- Place: inside the fixed guide tube of a trailer's sliding coupling, between two plastic guide bushes.
- Job: keep both bushes from being pushed inward. When towing, the sliding tube pulls forward on the rear bush; at the end of the braking stroke, the coupling pushes back on the front one.
- Guide tube: steel, bore 57.15 mm. It may be pierced for fixing.
- Bushes: acetal, outside 57.2 mm, bore 47.9 mm, edges chamfered by 0.8 mm. Their facing ends are 163 mm apart.
- Sliding tube: outside 47.6 mm; it must never touch this part.
- Grease enters from the top through 8 mm holes, 10 and 138 mm from the rear bush, and must reach the sliding tube.
- Pull: 7.4 kN. Quantity: 300 a year.

One sleeve, 163 mm long, fills the gap and backs both bushes, so neither needs a shoulder cut into the guide tube.

The outside is 56.95 mm, which slides into the 57.15 mm bore. The inside is a compromise: it must clear the sliding tube yet leave enough end face behind the acetal. A bore of 50.8 mm gives 1.6 mm of room all round, which also holds grease. Inside the bush's chamfer, the ring of contact is then 404 mm², and 7,400 / 404 = 18 MPa is mild for acetal.

S235 welds readily, so plug welds through the guide tube can hold the sleeve. It is turned from tube in two chuckings, which makes both ends square. Two 8 mm holes, 10 and 138 mm from the rear end, let the grease through.

The part in CadQuery (millimetres):

```python
"""Stop sleeve. Plug-welded into the guide tube, it backs both bushes and takes the towing pull. z runs forward from the rear bush, and +y is up"""

import cadquery as cq

GUIDE_FRONT = 2850
GUIDE_BORE = 57.15
BUSH_L = 40
NIPPLE_XS = (2662, 2790)
DRAW_REAR = 2612
BUSH_XS = (DRAW_REAR, GUIDE_FRONT - BUSH_L + 5)


def wall(y):
    """x and z; what is drawn here grows toward -y."""
    return cq.Workplane("XZ", origin=(0, y, 0))


def stop_sleeve_blank():
    return (
        cq.Workplane("XY")
        .circle((GUIDE_BORE - 0.2) / 2)
        .circle(50.8 / 2)
        .extrude(BUSH_XS[1] - BUSH_XS[0] - BUSH_L)
    )


holes = (
    wall(GUIDE_BORE / 2)
    .pushPoints([(0, x - BUSH_XS[0] - BUSH_L) for x in NIPPLE_XS])
    .circle(8 / 2)
    .extrude(10, both=True)
)

result = stop_sleeve_blank().cut(holes)
```
